Students choose the wavelength of a spectrophotometer with this knob, using one hand and up to 0.2 N m. Measure down from the end of its upright steel shaft, which is 7.97 mm across with a flat 2.5 mm from the axis and an M3 thread in the end.

A fixed collar, 24 mm inside and 28 mm outside, rises level with the shaft's end from the floor of a dish, 11 mm down. Liquid spilled on the knob must land outside the collar. Inside it, screw heads turn with the shaft, 15.6 mm down. A window that must stay in view begins 34 mm from the axis.

A cap, 36 mm across and 3 mm thick, with a hollow 33 mm across and 1.4 mm deep in its underside, snaps into the top. Its three evenly spaced tongues, 6 mm wide and 8 mm long, have barbs 6.1 mm below its underside that stand 0.45 mm beyond its edge. Seen from above, one tongue is 60.75 degrees anticlockwise from the flat.

Wiping is with 70 % ethanol; 3,000 a year.

At 43 mm across, full torque takes 200 / 21.5 = 9.3 N at the rim, and the window stays 12 mm clear. Twenty-eight shallow flutes give grip. It is moulded in ABS, because skirt, hub and snap seat then come in one shot.

The skirt reaches down outside the collar to 1 mm above the dish's floor, so liquid runs off into the dish. Inside the collar a 14 mm hub goes 14.5 mm down the shaft and stops 1.1 mm above the screw heads. Its D-shaped bore tapers from 8.25 mm at the mouth to 8 mm, for release from the mould and a close fit at the shaft's end. The flat carries the torque: 200 / 2.1 = 95 N on half its width. If only the tightest 3 mm of the bore bears, 3.1 x 3 mm, that is about 10 MPa on average and 20 MPa at the flat's edge, half of ABS's yield strength of some 40 MPa.

One M3 screw through a 2 mm floor holds the knob down, with its head in a recess under the cap. Head and lock washer are 2.8 mm high and the recess is 2 mm deep, so they stand 0.8 mm up into the cap's hollow. The cap's tongues pass three slots. Below them the wall steps outward, so the barbs catch, yet the mould's core still draws straight out.

The model, in CadQuery:

```python
"""Knob. z = 0 is the skirt's lower edge, with z up; the shaft's end is at z = 10 and its flat faces +x."""

from math import radians, sqrt, tan
import cadquery as cq


def rise(run, angle):
    return run * tan(radians(angle))


DRAFT, RIB_DRAFT = 1, 0.6
LOW_NM = 350
HIGH_NM = 1020
SET_NM = 550
BORE = 8
FLAT = 2.5
SHAFT_TOP = 131
DEGREES_PER_NM, END_NM = 0.45, (LOW_NM - 4, HIGH_NM + 4)  # the shaft turns slightly past both ends of the wavelength scale
KNOB_RANGE = [DEGREES_PER_NM * (nm - SET_NM) for nm in END_NM]
FLAT_ANGLE = 180 - sum(KNOB_RANGE) / 2  # where the flat points on the instrument at SET_NM, anticlockwise from its right
KNOB_D, KNOB_TAPER, KNOB_Z, KNOB_H, KNOB_GRIP, FLUTES = 43, 4, 121, 17, 14.5, 28
CAP_D, CAP_H, POINTER = 36, 3, 30
TONGUES = (30, 150, 270)
TONGUE_W = 6
BARB_Z = -6.1


def at_tongues(width, r0, r1, z0, z1):
    """A ring from r0 to r1 and z0 to z1, kept over this width at each of the cap's tongues."""
    w0, w1 = width / 2 - rise(z1 - z0, DRAFT), width / 2
    pad = cq.Workplane("YZ").polyline([(-w0, z0), (w0, z0), (w1, z1), (-w1, z1)]).close().extrude(r1 + 1)
    tongue = cq.Workplane("XY", origin=(0, 0, z0)).circle(r1).circle(r0).extrude(z1 - z0).intersect(pad)
    return [tongue.rotate((0, 0, 0), (0, 0, 1), angle) for angle in TONGUES]


def d_hole(play):
    radius, flat = BORE / 2 + play, FLAT + play
    y = sqrt(radius**2 - flat**2)
    return (
        cq.Workplane("XY", origin=(0, 0, web - KNOB_GRIP))
        .moveTo(flat, y)
        .threePointArc((-radius, 0), (flat, -y))
        .close()
    )


web, r, seat = SHAFT_TOP - KNOB_Z, CAP_D / 2 + 0.05, KNOB_H - CAP_H

knob = cq.Workplane("XY").circle(KNOB_D / 2).extrude(KNOB_H, taper=KNOB_TAPER)

flute = cq.Workplane("XY").cylinder(3 * KNOB_H, 1.6).rotate((0, 0, 0), (0, 1, 0), -KNOB_TAPER).val()
knob = knob.cut(
    cq.Workplane("XY")
    .polarArray(KNOB_D / 2 + 1.1, 0, 360, FLUTES)
    .eachpoint(lambda loc: flute.moved(loc))
)

# the cap's barbs catch under this ramp
cavity = (
    cq.Workplane("XZ")
    .polyline([
        (0, 0),
        (r + 0.75, 0),
        (r + 0.5, seat + BARB_Z - 0.1),
        (r + 0.05, seat + BARB_Z + 0.5),
        (r, web + 2),
        (0, web + 2),
    ])
    .close()
    .revolve(360, (0, 0, 0), (0, 1, 0))
)
post = (
    cq.Workplane("XY", origin=(0, 0, web - KNOB_GRIP))
    .circle(14 / 2)
    .extrude(KNOB_GRIP + 2, taper=-RIB_DRAFT)
)
knob = knob.cut(cavity).union(post)

knob = knob.cut(cq.Workplane("XY", origin=(0, 0, seat)).circle(r).extrude(CAP_H))
knob = knob.cut(cq.Workplane("XY", origin=(0, 0, web + 2)).circle(4).extrude(KNOB_H - web - 2))

for slot in at_tongues(TONGUE_W + 0.6, r - 2, r, web + 2, seat):
    knob = knob.cut(slot.rotate((0, 0, 0), (0, 0, 1), POINTER - FLAT_ANGLE))

knob = knob.cut(d_hole(rise(KNOB_GRIP, 0.5)).extrude(KNOB_GRIP, taper=0.5))
knob = knob.cut(cq.Workplane("XY").circle(1.7).extrude(KNOB_H))

result = knob
```
